- Carries the cable-driven link of a front derailleur on its aluminium body; the link rocks 30° on it at every shift.
- Datum: x along the pin, rearward (mm). The body's hole runs from x = 2.6 to 17.0, broken by a slot from x = 10.8 to 14.2, and the pin must stay fixed in it.
- The link has two aluminium cheeks with 4.0 holes, at x = −0.1 to 2.4 and 17.2 to 20.5. It needs about 0.2 of end play and as little radial play as turns freely.
- Fitted from the front, after the link is in place.
- Load: a 300 N pull on the cable, which hangs behind the rear cheek, puts an estimated 500 N on that cheek.
- Oiled, but open to rain and grit.
- 50,000 a year.

The pin presses into the body and the link turns on its two ends, so one ground diameter serves both. At 3.96 mm it has 0.04 mm of play in the link. The body's hole is made 3.95 mm, for 0.01 mm of interference before plating.

The rear cheek loads the pin 3.25 mm from the middle of the body's short rear land: 500 × 3.25/6.1 mm³ = 270 MPa. That is much for cold-worked C10C, so the hard pull must be tested. It is cold headed, ground and zinc plated. The zinc takes about 0.01 mm of the play, which leaves it tight but free, and brings the interference in the body to about 0.02 mm.

A 6 mm head, 1.3 mm high, holds the front. At the rear, a rolled groove of 3.2 mm diameter starts 21 mm from the head and takes a standard E-clip. That leaves 0.2 mm beyond the cheek. The groove lies outside the loaded length, so it doesn't weaken the pin where it bends.

CAD program (CadQuery, mm):

```python
"""Link pin. z = 0 is the underside of the head, at x = -0.3 in the brief; z points to the front."""

import cadquery as cq

PIN_D = 4
PIN_PLAY = 0.04
HEAD_R = 0.5
PIN_L, PIN_HEAD, PIN_GROOVE = 23, (6, 1.3), (3.2, 21, 21.7)  # groove for a DIN 6799 clip


def headed(head, *steps):
    """A pin: a head (diameter, height) on z = 0, and below it steps (diameter, length)."""
    pin = cq.Workplane("XY").circle(head[0] / 2).extrude(head[1]).faces(">Z").edges().fillet(HEAD_R)
    z = 0
    for d, length in steps:
        pin = pin.union(cq.Workplane("XY", origin=(0, 0, z)).circle(d / 2).extrude(-length))
        z -= length
    return pin.faces("<Z").edges().fillet(0.3)


d, start, end = PIN_GROOVE

result = headed(PIN_HEAD, (PIN_D - PIN_PLAY, start), (d, end - start), (PIN_D - PIN_PLAY, PIN_L - end))
```
